A field robot's safety scanner is screwed to the outside of a 2 mm front panel, which is too limp to hold it steady. Two of these brackets, one behind each side of the scanner, tie it to the frame.

- Datum: the panel's inner face, midway between this bracket's two screws.
- Screws: M5, from the front, 15 mm above and below the datum. Nobody can reach behind to hold a nut.
- Frame: an aluminium beam whose flat face is 135 mm behind the datum and 70 mm high, centred on it.
- A tow rope's path begins 57 mm outboard; stay clear of it.
- Load: half of a 0.8 kg scanner whose middle is about 40 mm ahead of the panel, on rough ground.
- Outdoors, in rain and dust.
- 20 a year.

The scanner's beam has to stay level, so stiffness counts for more than strength. I make an angle from 4 mm 5052 sheet, laser-cut and bent once, with an inside radius of 5 mm.

The long leg stands upright and is welded to the beam. It is 60 mm high, which leaves 5 mm of beam face above and below for the weld. If the scanner shakes with five times its weight, each bracket gets 20 N at about 177 mm. Upright that is 1.5 MPa; sideways, across the 4 mm, it is 22 MPa.

The front flange lies flat on the panel. Its two 6.4 mm holes take pressed-in M5 nuts, so the screws go in from the front alone. The leg stands outboard of the holes and reaches 22 mm from the datum, well short of the rope.

The model, in CadQuery:

```python
"""Scanner bracket."""

import cadquery as cq

WHEELBASE = 1056
LEG_X = WHEELBASE / 2
SKIN_T = 2
FRONT_X = -700
SCANNER_HOLES = (96, 30)
SCANNER_BRACKET = (20, 14, 60)
BRACKET_T = 4
BEAM = 70
CLINCH_HOLE = 6.4  # for M5


def make_scanner_bracket():
    """One of two angles from the cross beam to the front cover, behind the scanner; the origin is between its holes, on the cover's inner face."""
    reach, (heel, toe, height) = -FRONT_X - SKIN_T - LEG_X - BEAM / 2, SCANNER_BRACKET
    inside, outside = heel - BRACKET_T / 2, heel + BRACKET_T / 2
    bracket = (
        cq.Workplane("XY")
        .polyline([(0, -toe), (BRACKET_T, -toe), (BRACKET_T, inside), (reach, inside), (reach, outside), (0, outside)])
        .close()
        .extrude(height / 2, both=True)
    )
    bracket = bracket.edges(cq.selectors.NearestToPointSelector((BRACKET_T, inside, 0))).fillet(BRACKET_T + 1)
    bracket = bracket.edges(cq.selectors.NearestToPointSelector((0, outside, 0))).fillet(2 * BRACKET_T + 1)
    holes = (
        cq.Workplane("YZ")
        .pushPoints([(0, way * SCANNER_HOLES[1] / 2) for way in (-1, 1)])
        .circle(CLINCH_HOLE / 2)
        .extrude(BRACKET_T)
    )
    return bracket.cut(holes)


result = make_scanner_bracket()
```
